On the front left of a sweeper's roof, a camera has to look straight down past the body's corner. The datum is the midpoint between two screw holes in the 3 mm roof skin, 20 mm apart across the stalk. The cable comes through a 10 mm hole 24 mm further out. At the datum the roof falls 16° outward along the stalk and 7° toward its front side, and is curved in both directions. The camera, 30 × 30 × 20 mm with an 18 mm lens below, hangs from a level face 140 mm out and 38 mm lower. Someone may lean on the tip with 100 N, in rain or sun; we need 200 a year.

A root that fits a doubly curved roof, a closed cable way and a hollow head would need a mould with several cores. At 200 a year I print the stalk in PA12 and paint it.

The root is solid but for a channel for the cable, and its underside copies the roof with 0.1 mm for the bond. Two 3.3 mm pilot holes, 12 mm deep, take tapping screws from inside the roof, which hold the stalk while the adhesive sets.

From just before the roof's edge the stalk is hollow with 3 mm walls, about 2.4 mm where its underside slopes down to the head. At that edge it is 47 mm wide and 38 mm high. There 100 N at the tip, 122 mm further out, gives 12,200/4,200 = 2.9 MPa. The head widens to 80 mm round the camera, which goes in from below against a 3 mm shelf with a 10 mm hole for its lead.

CAD program (CadQuery, mm):

```python
"""Left stalk. x runs out along it, -y toward its front side, z up from the ground; the midpoint between the screw holes lies at (56, 0, 995.7)."""

from math import asin, atan2, cos, degrees, dist, radians, sin, sqrt, tan
import cadquery as cq

WAIST = 340
HALF = 400
LEAN = 3
NOSE = 12
TAIL = 1275
NOSE_R, CORNER_R, SIDE_R, TAIL_R, RAKE_R = 1200, 110, 3000, 70, 3000
SIDE_FROM = 600
SHELL = 3
BOND = 0.1
EAVE_TOP, EAVE_Y, EAVE_R = 1048, 1300, 7200
CROWN, CROWN_R, BROW_Y, BROW_R, SHOULDER_R, ROOF_OVER = 58, 1900, 210, 420, 30, 6
ROOF_FOOT, ROOF_PLAN_Z = 880, 960
STALK_ROOT, STALK_TURN, STALK_SCREWS, STALK_CABLE = (222, 202), -37, [(56, -10), (56, 10)], 80
STALK = [(0, 26, 990, 1008), (34, 40, 976, 1011), (68, 46, 970, 1011), (102, 46, 970, 1009), (136, 50, 970, 1006), (166, 68, 948, 1003), (194, 80, 928, 999), (218, 76, 922, 990), (234, 52, 926, 972)]


def polar(r, angle, about=(0, 0)):
    return about[0] + r * cos(radians(angle)), about[1] + r * sin(radians(angle))


def block(x0, x1, y0, y1, z0, z1):
    return cq.Workplane("XY", origin=(x0, y0, z0)).box(x1 - x0, y1 - y0, z1 - z0, centered=False)


def sag(run, radius):
    return radius - sqrt(radius**2 - run**2)


def inward(z):
    return max(z - WAIST, 0) * tan(radians(LEAN))


def nose_y(z):
    return NOSE + sag(max(z - WAIST, 0), RAKE_R)


def plan(z, foot, inset=0):
    """The body's outline seen from above at height z, drawn at height foot: tangent arcs for nose, corners and flanks."""
    half = HALF - inward(z)
    front, side = (0, nose_y(z) + NOSE_R), (half - SIDE_R, SIDE_FROM)
    a, b, c = NOSE_R - CORNER_R, SIDE_R - CORNER_R, dist(front, side)
    first = degrees(atan2(side[1] - front[1], side[0]) - asin((a * a + c * c - b * b) / (2 * a * c))) + 90
    corner, rear = polar(a, first, front), (half - TAIL_R, TAIL - TAIL_R)
    second = degrees(atan2(corner[1] - side[1], corner[0] - side[0]))

    arcs = [(corner, CORNER_R, first, second), (side, SIDE_R, second, 0), (rear, TAIL_R, 0, 90)]
    runs = [[polar(r - inset, angle, centre) for angle in (start, (start + end) / 2, end)] for centre, r, start, end in arcs]
    runs += [[(-x, y) for x, y in reversed(run)] for run in reversed(runs)]

    outline = (
        cq.Workplane("XY", origin=(0, 0, foot))
        .moveTo(*runs[-1][-1])
        .threePointArc(polar(NOSE_R - inset, -90, front), runs[0][0])
    )
    at = runs[0][0]
    for start, middle, end in runs:
        if dist(at, start) > 1e-5:
            outline = outline.lineTo(*start)
        outline = outline.threePointArc(middle, end)
        at = end
    return outline.close()


RIDGE_AXIS = (EAVE_Y, EAVE_TOP - EAVE_R)
BROW_TURN = 90 + degrees(asin((EAVE_Y - BROW_Y) / (EAVE_R + CROWN)))
BROW_AXIS = polar(EAVE_R + CROWN - BROW_R, BROW_TURN, RIDGE_AXIS)


def on_brow(x, y):
    """A frame on the roof's brow: z points out."""
    axis_y, axis_z = BROW_AXIS
    r = BROW_R - sag(x, CROWN_R)
    up = sqrt(r**2 - (axis_y - y) ** 2)
    lean = sqrt(1 - (x / CROWN_R) ** 2) / r
    out = (x / CROWN_R, (y - axis_y) * lean, up * lean)
    return cq.Plane(origin=(x, y, axis_z + up), xDir=(out[2], 0, -out[0]), normal=out)


STALK_AT = cq.Location((*STALK_ROOT, 0), (0, 0, 1), STALK_TURN)


def from_roof(body):
    """Brings a body from the roof's frame into the stalk's."""
    return cq.Workplane(obj=body.val().moved(STALK_AT.inverse))


def roof_front(inset=0):
    """The front of the roof as a solid: brow and shoulder."""
    arch = [polar(CROWN_R - inset, angle, (0, BROW_R - CROWN_R)) for angle in range(77, 104, 2)]
    return (
        cq.Workplane("XZ", origin=(0, *BROW_AXIS))
        .moveTo(*arch[0])
        .spline(arch[1:], includeCurrent=True)
        .lineTo(arch[-1][0], BROW_R - 300)
        .lineTo(arch[0][0], BROW_R - 300)
        .close()
        .revolve(60, (0, 0), (1, 0))
        .intersect(plan(ROOF_PLAN_Z, ROOF_FOOT, inset - ROOF_OVER).extrude(260, taper=LEAN))
        .faces(">Z")
        .edges("not >Y")
        .fillet(SHOULDER_R - inset)
    )


STALK_EYE = (196, 0, 958)


def stalk_body(inset=0):
    stations = STALK[3:] if inset else STALK
    sections = []
    for x, wide, low, high in stations:
        face = cq.Face.makePlane(high - low - 2 * inset, wide - 2 * inset)
        face = face.fillet2D(0.36 * min(wide, high - low) - inset, face.Vertices())
        plane = cq.Plane.named("YZ", (min(x, STALK[-1][0] - 1.5 * inset), 0, (low + high) / 2))
        sections.append(face.moved(cq.Location(plane)).outerWire())
    return cq.Workplane(obj=cq.Solid.makeLoft(sections))


def make_left_stalk():
    """Solid at its root but for the cable's way, then hollow, with a shelf for the camera."""
    eye_x, eye_y, eye_z = STALK_EYE
    x, _, low, high = STALK[3]
    room = (
        stalk_body(SHELL)
        .union(block(STALK_CABLE - 7, x + 5, -5, 5, low + 5, high - 5))
        .cut(block(eye_x - 11, eye_x + 11, eye_y - 50, eye_y + 50, eye_z, eye_z + SHELL))
    )
    window = block(eye_x - 20, eye_x + 20, eye_y - 22, eye_y + 22, eye_z - 46, eye_z - 1).edges("|Z").fillet(10)
    lens = cq.Workplane("XY", origin=(eye_x, eye_y, eye_z - 1)).circle(5).extrude(6)
    stalk = stalk_body().cut(room).cut(from_roof(roof_front(-BOND))).cut(window).cut(lens)
    for at in STALK_SCREWS:
        x, y, _ = (STALK_AT * cq.Location((*at, 0))).toTuple()[0]
        screw = cq.Workplane(on_brow(x, y)).workplane(offset=-1).circle(3.3 / 2).extrude(13)
        stalk = stalk.cut(from_roof(screw))
    return stalk


result = make_left_stalk()
```
